- Seats both ends of a compression spring that presses a robot's drive wheel to the floor. One design must serve the lower and the upper end.
- Spring: outside 20 mm, wire 2.5 mm, 62 mm long when free, 105 N at its set length of 50 mm.
- Lower end: a level aluminium arm, 20 mm thick, with a 10.2 mm hole through it on the spring's axis.
- Upper end: an M6 adjusting screw comes down on the same axis and sets the load. Between the spring's end and the nut above it, 22 mm are free.
- The arm swings up to 3.4°, which shortens the spring by up to 12 mm more and tilts it slightly at each stroke.
- Dry, dusty indoor air; no lubrication.
- 1,200 a year.

One shape can do both jobs if its peg fits the arm's hole on the outside and the screw's tip on the inside. It is round throughout, so I turn it from acetal rod, which slides dry on steel and aluminium as the spring tilts.

The flange is 20 mm across, like the spring, and 3 mm thick. On one side a 14.4 mm spigot enters the spring's 15 mm bore with 0.3 mm all round; it is 5 mm high and tapered at the top so that the coil finds it. On the other side a 10 mm peg, 6 mm long, drops into the 10.2 mm hole.

A 6.2 mm hole, 5 mm deep, is drilled in the peg for the M6 tip and finished with a flat-ended cutter, so that the whole tip bears. Below it 9 mm of solid acetal remain. On a tip some 4.8 mm across, 105 N makes about 6 MPa. At the top of the arm's swing the spring is squeezed by 24 mm instead of 12, and its 210 N make about 12 MPa, which acetal still bears.

The model, in FreeCAD:

```python
"""Spring seat. The lower one's peg stands in the arm; the upper one's takes the tip of the screw."""

import FreeCAD as App
import Part
from FreeCAD import Vector

SPRING_D = 20
SPRING_WIRE = 2.5
SEAT_T, SEAT_PEG, SEAT_PEG_L, SEAT_SPIGOT_L, SEAT_HOLE, SEAT_HOLE_L = 3, 10, 6, 5, 6.2, 5


def turned(half):
    """Revolves an outline (radius, z) about z."""
    points = [Vector(x, 0, z) for x, z in half]
    section = Part.Face(Part.makePolygon(points + points[:1]))
    return section.revolve(Vector(0, 0, 0), Vector(0, 0, 1), 360)


r, spigot, peg, foot, top = SPRING_D / 2, SPRING_D / 2 - SPRING_WIRE - 0.3, SEAT_PEG / 2, -SEAT_PEG_L, SEAT_T + SEAT_SPIGOT_L
seat = turned([(0, foot), (peg - 0.5, foot), (peg, foot + 0.5), (peg, 0), (r - 1, 0), (r, 1), (r, SEAT_T), (spigot, SEAT_T), (spigot, top - 2), (spigot - 1.5, top), (0, top)])
seat = seat.cut(Part.makeCylinder(SEAT_HOLE / 2, SEAT_HOLE_L, Vector(0, 0, foot)))

result = seat
Part.show(result)
```
